This rod turns a robot's elbow from a crank at its shoulder. It joins two parallel pins 585 mm apart, with 32 mm seats that must not turn in it, and pushes or pulls with 5 kN in duty and 12.7 kN at peak. It runs beside the crank's eye, and a wall of the turret stands 98 mm from that eye's face; a pin's 6 mm head must fit there too. When the elbow folds, a casting on the arm's side comes within about 40 mm of the line through the pins, some 90 mm from the upper one. The moving mass should be low, and 150 are needed a year.

A straight bar 54 mm deep would reach 27 mm toward the folding elbow and leave only 13 mm. I bow the rod away from the arm, so its edge there lies about 12 mm from the pin line.

The bow costs bending. The weakest section lies about 160 mm from the lower pin, where the bar narrows to 49 × 26 mm and is centred 46 mm off the line of force. At peak that makes 12,700 × 46 / 10,400 = 56 MPa, plus 10 MPa of direct stress. A356-T6 stands this, and duty load gives only about 26 MPa.

A curved solid bar suits sand casting, laid flat with the parting at mid-thickness and draft both ways. The eyes thicken to 36 mm, which gives the pins a long seat and leaves room for their heads. Both eyes are bored to 32 H7 in one set-up, so the bores are parallel and the distance is true. The pins are ground slightly larger and pressed in.

The part in build123d (millimetres):

```python
"""Link. The origin is the middle of the lower eye, on the crank's pin; x runs to the upper eye, y toward the turret's wall and z toward the arm."""

import math
from collections import namedtuple
from functools import cache
from build123d import *

ARM_LENGTH = 585  # upper arm and rear link, between pivots
STOCK = 3  # machining allowance on castings
DRAFT = 1.5  # degrees
LEAD = 0.5  # lead-in chamfer
Thread = namedtuple("Thread", "pitch clear head key sink")  # ISO 4762: clearance hole, head, key, counterbore
M = {3: Thread(0.5, 3.4, 5.5, 2.5, 6.5), 4: Thread(0.7, 4.5, 7, 3, 8), 5: Thread(0.8, 5.5, 8.5, 4, 9.5), 6: Thread(1, 6.6, 10, 5, 11),
     8: Thread(1.25, 9, 13, 6, 15), 10: Thread(1.5, 11, 16, 8, 18), 12: Thread(1.75, 13.5, 18, 10, 20), 16: Thread(2, 18, 24, 14, 30)}
LINK_HALF = 13
LINK_EYE_HALF = 18
LINK_EYE_R = 40
LINK_BOW = 74
LINK_BORE = 32
X, Y, Z, O = Vector(1, 0, 0), Vector(0, 1, 0), Vector(0, 0, 1), Vector(0, 0, 0)
CUT = Mode.SUBTRACT


def polar(r, angle):
    return r * math.cos(math.radians(angle)), r * math.sin(math.radians(angle))


def at(spot, way=Z, turn=0):
    """A place whose z points along way; its x is the part's x, or y if way lies along x."""
    return Plane(origin=spot, x_dir=Y if abs(way.X) > 0.99 else X - way * way.X, z_dir=way).location * Rot(0, 0, turn)


def moved(spots, by):
    return [Vector(s) + by for s in spots]


def corners(points, chamfers=False):
    """For each corner (u, v) or (u, v, size): where it starts, its arc's middle if it is round, and where it ends."""
    for k, point in enumerate(points):
        p, size = Vector(*point[:2]), point[2] if len(point) > 2 else 0
        a, b = ((Vector(*points[(k + step) % len(points)][:2]) - p).normalized() for step in (-1, 1))
        half = math.radians(a.get_angle(b)) / 2
        if chamfers and size <= 1:
            yield p + a * size, None, p + b * size
        else:
            run = size / math.tan(half)
            yield p + a * run, p + (a + b).normalized() * (size / math.sin(half) - size) if size else None, p + b * run


def closed(turns):
    edges = []
    for (start, middle, end), (following, *_) in zip(turns, turns[1:] + turns[:1]):
        if middle is not None:
            edges.append(Edge.make_three_point_arc(start, middle, end))
        elif (end - start).length > 1e-6:
            edges.append(Edge.make_line(start, end))
        if (following - end).length > 1e-6:
            edges.append(Edge.make_line(end, following))
    return Face(Wire(edges))


def outline(*points):
    """A face through corners (u, v) or (u, v, radius)."""
    return closed(list(corners(points)))


def oblong(w, h, r, u=0, v=0):
    return outline((u - w / 2, v - h / 2, r), (u + w / 2, v - h / 2, r), (u + w / 2, v + h / 2, r), (u - w / 2, v + h / 2, r))


def wrap_turns(*circles):
    """Start, middle and end of the arc on each circle."""
    ways = []
    for (u0, v0, r0), (u1, v1, r1) in zip(circles, circles[1:] + circles[:1]):
        ways.append(math.degrees(math.atan2(v1 - v0, u1 - u0) - math.acos((r0 - r1) / math.hypot(u1 - u0, v1 - v0))))
    turns = []
    for k, (u, v, r) in enumerate(circles):
        sweep = (ways[k] - ways[k - 1]) % 360 if r > 0 else -((ways[k - 1] - ways[k]) % 360)
        turns.append(tuple(Vector(u, v) + Vector(*polar(r, ways[k - 1] + sweep * part)) for part in (0, 0.5, 1)))
    return turns


def wrap(*circles):
    """A face drawn anticlockwise round circles (u, v, radius); a negative radius is a hollow."""
    return closed(wrap_turns(*circles))


def disc(r, u=0, v=0):
    return Face(Wire.make_circle(r, Plane(origin=(u, v, 0))))


def section(points):
    """Half the section of a turned piece, (radius, z): a third number up to 1 is a chamfer, a larger one a radius."""
    return Plane.XZ * closed(list(corners(points, chamfers=True)))


def spun(points, place=Location()):
    return place * Solid.revolve(section(points), 360, Axis.Z)


def prism(face, plane, start, end, edge=0, draft=0):
    """The face, drawn on that plane, from start to end along its normal: drafted toward the end, and rounded there."""
    way = 1 if end > start else -1
    base = Pos(0, 0, start) * face
    base = base if base.normal_at().Z * way > 0 else -base
    solid = Solid.extrude_taper(base, Z * (end - start), draft) if draft else Solid.extrude(base, Z * (end - start))
    if edge:
        solid = solid.fillet(edge, solid.faces().sort_by(Axis.Z)[-1 if way > 0 else 0].edges())
    return plane.location * solid


SIDE = Plane.XZ  # outlines seen from the side: (x, z)


def slab(face, y0, y1, edge=0, draft=DRAFT):
    """A side outline from y0 to y1."""
    return prism(face, SIDE, -y0, -y1, edge, draft)


def both(face, half, edge=0, draft=DRAFT):
    """A side outline, drafted both ways from the parting at y = 0."""
    return slab(face, 0, half, edge, draft).fuse(slab(face, 0, -half, edge, draft))


def boss(spot, way, d, height, edge=0, foot=0):
    """A round boss with draft, standing on spot."""
    return spun([(0, -foot), (d / 2 + (height + foot) * 0.04, -foot), (d / 2, height, edge), (0, height)], at(spot, way))


Facing = namedtuple("Facing", "name way spot size stock")  # an open face, size (along, across)
Pocket = namedtuple("Pocket", "name way spots size height cored fit mouth", defaults=(0, False, 0))  # spots on its floor; size: a diameter or (w, h, r); mouth: height of its lead-in
Holes = namedtuple("Holes", "name way spots d depth kind above", defaults=("drill", 0))  # spots on the surface; kind: drill, tap or ream; above: cast metal over the spots
Spigot = namedtuple("Spigot", "name way spot d height clear")  # a round journal left standing on spot, in a cleared circle
BackFace = namedtuple("BackFace", "name way spot inner outer width")  # a ring that a disc cutter takes out under spot: the far side of a collar, or a groove
Grooves = namedtuple("Grooves", "name way spot belt height")  # the teeth of a timing pulley, standing on spot
POINT = math.tan(math.radians(20))  # a 140 degree drill


def hole_section(holes):
    r, depth = holes.d / 2, holes.depth
    if holes.kind == "drill":
        return [(0, holes.above), (r, holes.above), (r, -depth), (0, -depth - r * POINT)]
    core, further = (round(holes.d - M[holes.d].pitch + 0.001, 1) / 2, 2 * M[holes.d].pitch) if holes.kind == "tap" else (r - 0.1, 1)
    return [(0, holes.above), (r, holes.above), (r, -depth), (core, -depth), (core, -depth - further), (0, -depth - further - core * POINT)]


def pitch_radius(belt):
    return belt.pitch * belt.teeth / math.tau


def groove_circles(belt):
    """An HTD groove on the x axis: the round of one tooth tip, the root, and the round of the next tip."""
    outer, root = pitch_radius(belt) - belt.pld, belt.groove / 2
    aside = math.degrees(math.asin((root + belt.tip + 0.03) / (outer - belt.tip)))
    return [(*polar(outer - belt.tip, -aside), belt.tip), (outer - belt.depth + root, 0, -root), (*polar(outer - belt.tip, aside), belt.tip)]


def toothed(belt):
    return wrap(*((*tuple(Vector(u, v).rotate(Axis.Z, 360 * k / belt.teeth))[:2], r) for k in range(belt.teeth) for u, v, r in groove_circles(belt)))


def cutters(f):
    """The metal that a feature takes away."""
    if isinstance(f, Facing):
        return [at(f.spot, f.way) * prism(oblong(*f.size, 0), Plane.XY, 0, f.stock + 1)]
    if isinstance(f, Spigot):
        return [spun([(f.d / 2, 0), (f.clear / 2, 0), (f.clear / 2, f.height), (f.d / 2 - LEAD, f.height), (f.d / 2, f.height - LEAD)], at(f.spot, f.way))]
    if isinstance(f, BackFace):
        return [spun([(f.inner / 2, 0), (f.inner / 2, -f.width), (f.outer / 2 + 5, -f.width), (f.outer / 2 + 5, 0)], at(f.spot, f.way))]
    if isinstance(f, Grooves):
        return [at(f.spot, f.way) * prism(disc(pitch_radius(f.belt) + 1) - toothed(f.belt), Plane.XY, 0, f.height)]
    if isinstance(f, Holes):
        tool = spun(hole_section(f))
    elif isinstance(f.size, tuple):
        tool = prism(oblong(*f.size), Plane.XY, 0, f.height)
    elif f.mouth:
        tool = spun([(0, 0), (f.size / 2, 0), (f.size / 2, f.mouth - LEAD), (f.size / 2 + LEAD, f.mouth), (0, f.mouth)])
    else:
        tool = Solid.make_cylinder(f.size / 2, f.height)
    return [at(spot, f.way) * tool for spot in f.spots]


def machine(features):
    """Cuts faces, pockets and holes into the piece that is being built."""
    if features:
        add([tool for f in features for tool in cutters(f)], mode=CUT)


SIDES = (-Y, Y)  # near, far
LINK_EYES = [O, X * ARM_LENGTH]
LINK_FEATURES = [
    *(Facing("eye", side, eye + side * LINK_EYE_HALF, (64, 62), STOCK) for side in SIDES for eye in LINK_EYES),
    Pocket("pin bores", Y, moved(LINK_EYES, Y * -(LINK_EYE_HALF + 0.5)), LINK_BORE, 2 * LINK_EYE_HALF + 0.5, 0, True, 2 * LINK_EYE_HALF + 0.5)]


def bow(inset):
    depth, r = 54, LINK_EYE_R
    circles = ((0, 0, r), (205, 300 - LINK_BOW, 300), (250, 400 - LINK_BOW, 400), (ARM_LENGTH, 0, r - 3), (505, 58, -46), (250, 400 - LINK_BOW + depth, -400), (180, 252 - LINK_BOW, -200), (95, 58, -62))
    return wrap(*((u, v, radius - inset) for u, v, radius in circles))


@cache
def link_casting():
    necks = outline((70, 21), (84, LINK_HALF - 1), (84, 1 - LINK_HALF), (70, -21), (70, -40), (516, -40), (516, -21), (502, 1 - LINK_HALF), (502, LINK_HALF - 1), (516, 21), (516, 40), (70, 40))
    with BuildPart() as link:
        add(both(bow(2.5), LINK_EYE_HALF - 1))
        add(prism(necks, Plane.XY, -120, 60), mode=CUT)
        add(both(bow(0), LINK_HALF, 2))
        add([boss(eye + side * (LINK_EYE_HALF - 3), side, 60, 3 + STOCK) for eye in LINK_EYES for side in SIDES])
    return link.part


with BuildPart() as link:
    add(link_casting())
    machine(LINK_FEATURES)

result = link.part
```
